Inside a wafer robot's hollow upper arm, vacuum must get from a cap on the shoulder axis to a soft hose of 2 mm bore that leads on to the elbow. Heights count from the arm's underside: the cap's side port, a 2.2 mm hole whose mouth is 6.5 mm from the axis and which can be entered by 4 mm, is at 22.1 mm; a turning pulley of 41.5 mm radius reaches up to 20.3 mm, the lid closes the arm at 24 mm, and the hose waits at 8.7 mm, from 90 mm off the axis. Cap, hose and arm move as one, suction is 80 kPa at most, and 200 are needed a year.

Between pulley and lid there are 3.7 mm. A hose of 3.2 mm outside would nearly fill that, and could sag onto the turning pulley. A stiff tube of 2.1 mm stays put, with 0.75 mm under it and 0.85 mm over it. Stainless capillary tube with a 0.25 mm wall still leaves a 1.6 mm bore.

The tube runs level from the cap until it is past the pulley. About 50 mm from the axis it drops at 30 degrees, and it levels out again at the hose's height. It ends 96 mm from the axis, so the hose can be pushed 6 mm onto it.

Both bends lie in one plane and have the same 10 mm radius, nearly five tube diameters, so one simple bending tool makes them without flattening the tube. The straight inner end is bonded into the cap's port, which needs no thread or fitting in so low a space.

CAD program (FreeCAD, mm):

```python
"""Upper arm tube."""

import math
import FreeCAD as App
import Part
from FreeCAD import Vector

UPPER_H = 24
LINK_FLOOR = 6
ELBOW_PORT = (143, 2.7)
SEAL_CAP_R = 6.5
SEAL_CAP_H = 11.5
SEAL_CAP_PORT = 9.6
SHOULDER_CAP_Z = UPPER_H - SEAL_CAP_H
TUBE_R = 1.05
TUBE_WALL = 0.25
TUBE_BEND = 10
UPPER_TUBE = (50, 30, 96)
NIPPLE_IN = 4


def hose(r_out, r_in, bend, *corners):
    edges = []
    start = corners[0]
    for before, corner, after in zip(corners, corners[1:], corners[2:]):
        back = (before - corner).normalize()
        ahead = (after - corner).normalize()
        half = back.getAngle(ahead) / 2
        reach = bend / math.tan(half)
        arc_start = corner + back * reach
        arc_middle = corner + (back + ahead).normalize() * (bend / math.sin(half) - bend)
        arc_end = corner + ahead * reach
        edges.append(Part.LineSegment(start, arc_start).toShape())
        edges.append(Part.Arc(arc_start, arc_middle, arc_end).toShape())
        start = arc_end
    edges.append(Part.LineSegment(start, corners[-1]).toShape())
    path = Part.Wire(edges)

    def rod(radius):
        circle = Part.Circle(corners[0], corners[1] - corners[0], radius)
        return path.makePipeShell([Part.Wire([circle.toShape()])], True, False)

    return rod(r_out).cut(rod(r_in))


def tube_corners(way, high, low):
    """Level out of its cap, down a slope, and level again at the hose's height."""
    start, slope, end = way
    return [
        Vector(SEAL_CAP_R - NIPPLE_IN, 0, high),
        Vector(start, 0, high),
        Vector(start + (high - low) / math.tan(math.radians(slope)), 0, low),
        Vector(end, 0, low),
    ]


UPPER_TUBE_CORNERS = tube_corners(UPPER_TUBE, SHOULDER_CAP_Z + SEAL_CAP_PORT, LINK_FLOOR + ELBOW_PORT[1])

result = hose(TUBE_R, TUBE_R - TUBE_WALL, TUBE_BEND, *UPPER_TUBE_CORNERS)
Part.show(result)
```
